The battery of a small quadcopter, 74 x 31 x 18 mm and 72 g, needs a seat that also braces the frame. Measure in plan from the rotor square's centre, nose toward -y. The seat lies on four arm tongues and is clamped by their M2.5 screws at (±30.6, -39.9), (±20.1, -52.6), (±11.3, -45.3), (±33.3, 34.5), (±33.3, 18.1) and (±21.8, 18.1). Two 2.4 mm pegs stand at (±13.5, 33). The battery's centre belongs at y -2 for balance, on a 1 mm grip pad, under a 12 mm strap. In a nose-first crash it pushes with 120 N. Motor leads rise through the middle of each tongue to connectors that lie between x 21 and 31 on both sides and are tied down at y -7. Screw heads of a board stack stand below at (±10, ±10), and the stack's boot button must stay open from above. A video transmitter's aerial rises at (2, -42.9): its 2.6 mm sleeve ends 7 mm below the seat, and only its 1.2 mm whip passes through. The cap that parks the battery's balance plug, 14.9 mm wide and 6.1 deep, is glued to the seat behind the battery, with its middle at x -10. Expect 70 °C in a parked car. Fifty are made a year.

Two jobs meet here: a plate that braces the arms against each other, and a stop for a heavy battery. ASA printed flat suits both, needs no support, and stands the heat.

The deck is 1.2 mm thick, with an ear on each arm's screws. Between the ears it is open, so motor leads come up without being threaded through. Side wings carry the connectors and have slots for their ties. Round windows save mass, and holes clear the stack's screws.

Stops 74.6 mm apart and rails 31.6 mm apart hold the battery. A stop is 2.4 mm thick and 7 high. Above its rounded edge the battery bears about 5.3 mm up, so a bare stop 34.8 mm wide would see 120 x 5.3 / 33.4 = 19 MPa across its layers, more than the 15 or so that ASA takes. So the rails rise to gussets at both stops, and two buttresses lead the front one to the screws near the nose. Even so it stays near its limit and should be crash-tested.

The part in CadQuery (millimetres):

```python
"""Battery tray. Carries the pack and, clamped on all four tongues, closes the hull to a box; no lead is threaded through it"""

import math
import cadquery as cq

FIT = 0.3  # clearance, a side, on printed faces
LEAD_IN = 0.4
ARM_Z = 16
ARM_T = 6
TONGUE_W, TONGUE_L, FORK_X = 23.6, 21, 7.5  # the tongue forks, and the leads rise between its prongs
FRONT_TONGUE, REAR_TONGUE = 14.5, 12.2  # along the hull's wall from its shoulders
WALL_SCREWS, INNER_SCREW = [(5.5, -8.2), (5.5, 8.2)], (17, 8.2)  # thrust and landings pull on the pair at the wall, a push from above on the third
OUTLINE = [(11.7, -71.5), (38.8, -38.5), (38.8, 38.5), (23, 58.3), (11.7, 104.7)]
SEAM = ARM_Z + ARM_T
M25_CLEAR = 2.9
ARM_POST_D = 7.2
STACK = 20
GROMMET_D = 4.6
VTX_Y = -36.7
AERIAL_AT, AERIAL_D = (2, -6.2), 2.6
PACK_W = 31
PACK_L = 74
PACK_Y = -2
TRAY_T, RAIL_T, RAIL_H = 1.2, 1.6, 3
DECK = SEAM + TRAY_T
WING = [(0, -19.5), (31, -19.5), (31, 5.5), (21, 5.5), (21, 18), (0, 18)]  # it carries the motor plugs; before and behind it their leads go down, and the boot button lies open
TRAY_WINDOWS_Y, TRAY_WINDOW_D = (-24, 22), 18
TRAY_PEGS = [(-13.5, 33), (13.5, 33)]
PEG_D = 2.4
STOP_T, STOP_H, GUSSET_L, BUTTRESS_X = 2.4, 7, 14, 7  # the pack lies between two stops, which set the balance and take a crash
STRAP_W, STRAP_T = 12, 1
MR_SECTION = (5, 11)
MR_AT = {-1: (28.5, -9), 1: (23.5, -5)}  # the mating faces of the front and the rear motor
TIE_W = 2.5
TIE_T = 1
TIE_Y = -7
XH_SIZE = (13.2, 7.5, 4.1)
XH_X = -10
XH_CAP, XH_DEEP = (14.9, 7, 6.1), 5.5  # the cap that parks the balance plug, and the plug's depth in it
XH_AT = (XH_X, PACK_Y + PACK_L / 2 + 2 * FIT + STOP_T + XH_CAP[2] / 2, DECK + XH_CAP[1] - XH_DEEP + XH_SIZE[1] / 2)
CORNERS = [(1, -1), (-1, -1), (-1, 1), (1, 1)]  # front left, front right, rear right, rear left
STACK_HOLES = [(sx * STACK / 2, sy * STACK / 2) for sx, sy in CORNERS]


def heading(x, y, angle, side=1, z=0):
    """A place on the left side with +x along angle, or its counterpart on the right."""
    return cq.Location((side * x, y, z), (0, 0, 1), angle if side > 0 else 180 - angle)


def tongue_place(side, end):
    """Where an arm's tongue passes the fuselage's outline, with +x pointing in."""
    nose, front, rear = [cq.Vector(x, y, 0) for x, y in OUTLINE[:3]]
    along = ((front - nose) if end < 0 else (rear - front)).normalized()
    at = front - along * FRONT_TONGUE if end < 0 else rear - along * REAR_TONGUE
    return heading(at.x, at.y, math.degrees(math.atan2(along.x, -along.y)), side)


def plan_point(place, x, y):
    return (place * cq.Location((x, y, 0))).toTuple()[0][:2]


def tongue_holes(screws):
    """Those screws of all four tongues, in plan."""
    return [(side * x, y) for side, end in CORNERS for x, y in (plan_point(tongue_place(1, end), *at) for at in screws)]


ARM_HOLES = tongue_holes([*WALL_SCREWS, INNER_SCREW])

inner, slot = PACK_W / 2 + FIT, (STRAP_T + 2 * FIT, STRAP_W + 1)
half, reach = inner + RAIL_T, PACK_L / 2 + FIT + STOP_T
nose_x, nose_y = plan_point(tongue_place(1, -1), *INNER_SCREW)

# an ear on each prong, and between them an open gap for the leads
ear_x, ear_y = WALL_SCREWS[1]
ear_r = ARM_POST_D / 2
ear_end = ear_x + TONGUE_L
bend = ear_r * math.sqrt(0.5)
gap_x, gap_r = FORK_X + 2, TONGUE_W / 2 - ARM_POST_D
fork = (
    cq.Workplane("XY")
    .moveTo(ear_x, gap_r)
    .lineTo(gap_x, gap_r)
    .threePointArc((gap_x + gap_r, 0), (gap_x, -gap_r))
    .lineTo(ear_x, -gap_r)
    .threePointArc((ear_x - ear_r, -ear_y), (ear_x, -ear_y - ear_r))
    .lineTo(ear_end, -ear_y - ear_r)
    .threePointArc((ear_end + bend, -ear_y - bend), (ear_end + ear_r, -ear_y))
    .lineTo(gap_x + TONGUE_L, -ear_y)
    .lineTo(gap_x + TONGUE_L, ear_y)
    .lineTo(ear_end + ear_r, ear_y)
    .threePointArc((ear_end + bend, ear_y + bend), (ear_end, ear_y + ear_r))
    .lineTo(ear_x, ear_y + ear_r)
    .threePointArc((ear_x - ear_r, ear_y), (ear_x, gap_r))
    .close()
    .extrude(TRAY_T)
)

tray = (
    cq.Workplane("XY")
    .moveTo(half / 2, PACK_Y)
    .rect(half, 2 * reach)
    .extrude(TRAY_T)
    .union(cq.Workplane("XY").polyline(WING).close().extrude(TRAY_T))
    .union(cq.Workplane("XY").moveTo(nose_x / 2, (nose_y - ARM_POST_D) / 2).rect(nose_x, -nose_y).extrude(TRAY_T))
)
for end in (-1, 1):
    tray = tray.union(cq.Workplane(obj=fork.val().moved(tongue_place(1, end))))

tie_slot = (TIE_T + 2 * FIT, TIE_W + 2 * FIT)
tray = (
    tray.faces(">Z")
    .workplane(origin=(0, 0, 0))
    .moveTo(PACK_W / 2 + slot[0] / 2, 0)
    .rect(*slot)
    .cutThruAll()
    .moveTo(MR_AT[1][0] - MR_SECTION[0] / 2 - tie_slot[0] / 2, TIE_Y)
    .rect(*tie_slot)
    .cutThruAll()
    .mirror("YZ", (0, 0, 0), union=True)
)

# a tab for the balance plug's cap
tray = tray.union(
    cq.Workplane("XY").moveTo(XH_X, XH_AT[1] - FIT).rect(XH_CAP[0] - 1, XH_CAP[2] + 2 * FIT).extrude(TRAY_T)
)

tray = (
    tray.faces(">Z")
    .workplane(origin=(0, 0, 0))
    .pushPoints([(0, y) for y in TRAY_WINDOWS_Y])
    .hole(TRAY_WINDOW_D)
    .pushPoints(STACK_HOLES)  # clear of the stack's screws
    .hole(GROMMET_D + 2 * FIT)
    .pushPoints(ARM_HOLES)
    .hole(M25_CLEAR)
    .pushPoints(TRAY_PEGS)
    .hole(PEG_D + 2 * FIT)
    .pushPoints([(AERIAL_AT[0], VTX_Y + AERIAL_AT[1] - 1)])
    .hole(AERIAL_D + 2)
)

for end in (-1, 1):
    tip = PACK_Y + end * reach
    face = tip - end * STOP_T
    stop = [(tip, 0), (tip, STOP_H), (face + end * LEAD_IN, STOP_H), (face, STOP_H - LEAD_IN), (face, 0)]  # with a lead-in for the pack
    tray = tray.union(cq.Workplane("YZ", origin=(0, 0, TRAY_T)).polyline(stop).close().extrude(half, both=True))
    # each rail rises to a gusset at its stop
    rail = [(end * slot[1] / 2, 0), (tip, 0), (tip, STOP_H), (face, STOP_H), (tip - end * GUSSET_L, RAIL_H), (end * slot[1] / 2, RAIL_H)]
    for x in (inner, -half):
        tray = tray.union(cq.Workplane("YZ", origin=(x, 0, TRAY_T)).polyline(rail).close().extrude(RAIL_T))

# two buttresses lead a nose-first blow to the front spar's screws
buttress = [
    (nose_y - ARM_POST_D / 2, 0),
    (PACK_Y - reach, 0),
    (PACK_Y - reach, STOP_H),
    (nose_y - ARM_POST_D / 2, RAIL_T - 0),
]
for side in (1, -1):
    tray = tray.union(
        cq.Workplane("YZ", origin=(side * BUTTRESS_X, 0, TRAY_T)).polyline(buttress).close().extrude(RAIL_T / 2, both=True)
    )

result = tray
```
